Four carbon tubes carry a quadcopter's rotors, and they need tying together inside the hull. That is this part's job.

Take the hull's centre as datum, with the part centred on the tubes' axes. The rotor axes stand at x, y ±240. Each tube is 28 across, runs inward at 31° to the x axis, and ends 230 from its rotor. The hull's inner skin lies at x ±67 and y ±139 and follows the arms outward; its ribs end just above and below the part.

A battery floor, 83.5 wide and 201 long over its upturned tabs, must pass through from above. Two bought grommets, 30 x 16, sit at y ±119 and carry leads. A lamp's lead, 1.2 thick, passes the part by itself near x 59, y 102.

Each rotor lifts up to 32 N and turns at up to 108 Hz, so stiffness matters more than strength. Range -20 to 45 °C; 500 a year.

Everything to be joined lies in one plane, so a flat ring does it: 5052 aluminium plate, 3.18 thick, cut by laser in one pass without a tool. That is the 1/8 inch sheet. A plate of 3.42 would fill the room between the ribs better, but that is a steel gauge, and aluminium isn't stocked in it. The thinner sheet leaves 0.12 more for glue on each face. It also costs the plate 7% of its stiffness in its plane and 20% in bending, so the arms' resonance must be checked with this sheet against the rotors' 108 Hz.

Each corner has a jaw that grips the last 50 mm of its tube, from 180 to 230 from the rotor. The slot is 28.2 wide, which leaves 0.1 of glue on each side. Glass beads in the epoxy keep the aluminium off the carbon, which would corrode it in damp. At the jaw's tip a rotor's lift makes 32 x 180 = 5.8 N m, so the ribs above and below must share it with the plate.

The rim follows the skin at 0.45, a gap for adhesive. The opening reaches y ±101 and clears the floor's ends by 0.5. Beside it the flanks narrow to about 3.5 mm. They are slender alone and depend on their bond to the skin. Nose and tail stay broad, with the grommets' windows in them, and tie left to right. The three-cornered window near x 59, y 102 passes the lamp's lead.

The model, in CadQuery:

```python
"""Arm frame. A flat ring whose underside lies at z = 0, so the tubes' axes are half its thickness higher.
Its four jaws are bonded to the tubes' ends, its rim to the hull's skin and its faces to the hull's ribs."""

import cadquery as cq

ROTOR = 240                         # each rotor axis from the centre, along x and y
SEAM = 269
SHELL_WALL = 1
ROOT_PLIES = 6
HULL = [                            # height, half width, half length, corner radius
    (169, 46, 123, 16), (189, 50, 127, 18), (209, 55, 131, 20), (229, 60, 135, 22), (249, 65, 138, 24), (269, 68, 140, 26),
    (289, 65, 138, 26), (309, 58, 134, 26), (329, 48, 128, 24), (349, 36, 121, 22)]
ARM_ANGLE, ARM_LENGTH, ARM_TIP_R, ARM_ROOT_R = 31, 245, 14.5, 19.5
ROOT_BLEND = 56
SPAR_D = 28
SPAR_TO = 230
SPAR_GAP = 0.1
FRAME_T, FRAME_GAP, FRAME_JAW = 3.18, 0.45, 180                  # 1/8 inch sheet
FRAME_CORNERS, FRAME_FLANK = (225, 216.5), (0.5, 42)             # its rim follows the skin: the arm's corner with nose and flank, and the flank's bow
FRAME_OPENING = [(0, -101), (42, -101), (61, -70), (63, 0)]      # passes the battery's floor
FRAME_WINDOWS = [[(19, -109), (37, -109), (25, -129), (19, -129)], [(60.5, -82), (65.5, -114), (49, -104)]]
GROMMET = (30, 16)
GROMMET_Y = 119
WINDOW_R = 2
CUTOUT_R = 5


def pod_place(side=1, end=-1, z=0):
    """On a rotor's axis, with x along the arm toward the hull."""
    return cq.Location((side * ROTOR, end * ROTOR, z), (0, 0, 90 + side * (90 + end * ARM_ANGLE)))


def corners(a, b):
    return cq.selectors.NearestToPointSelector((*a, 0)) + cq.selectors.NearestToPointSelector((*b, 0))


inset, (_, w, l, _) = SHELL_WALL + FRAME_GAP, next(row for row in HULL if row[0] == SEAM)


def arm_flank(s, side):
    point = pod_place() * cq.Location((s, side * (ARM_TIP_R + (ARM_ROOT_R - ARM_TIP_R) * s / ARM_LENGTH - inset), 0))
    return point.toTuple()[0][:2]


nose, flank = arm_flank(FRAME_CORNERS[0], 1), arm_flank(FRAME_CORNERS[1], -1)

opening = (
    cq.Workplane("XY")
    .polyline([(0, 0), *FRAME_OPENING]).close()
    .extrude(FRAME_T)
    .edges("|Z").edges(corners(*FRAME_OPENING[1:-1])).fillet(CUTOUT_R)
)
grommet = (
    cq.Workplane("XY")
    .center(0, -GROMMET_Y)
    .rect(*GROMMET)
    .extrude(FRAME_T)
    .edges("|Z").fillet(WINDOW_R)
)
spar = cq.Workplane("XY").box(
    SPAR_TO + SPAR_GAP, SPAR_D + 2 * SPAR_GAP, FRAME_T, centered=(False, True, False)
).val().moved(pod_place())

# one quarter, then mirrored
frame = (
    cq.Workplane("XY")
    .polyline([
        (0, 0), (0, inset - l), nose, arm_flank(FRAME_JAW, 1), arm_flank(FRAME_JAW, -1), flank,
        (w - inset - FRAME_FLANK[0], -FRAME_FLANK[1]), (w - inset, 0)])
    .close()
    .extrude(FRAME_T)
    .edges("|Z").edges(corners(nose, flank)).fillet(ROOT_BLEND + SHELL_WALL - ROOT_PLIES)
    .cut(opening)
    .cut(grommet)
    .cut(cq.Workplane(obj=spar))
)
for spots in FRAME_WINDOWS:
    frame = frame.cut(
        cq.Workplane("XY").polyline(spots).close().extrude(FRAME_T).edges("|Z").fillet(WINDOW_R)
    )
frame = frame.mirror("YZ", union=True).mirror("XZ", union=True)

result = frame
```
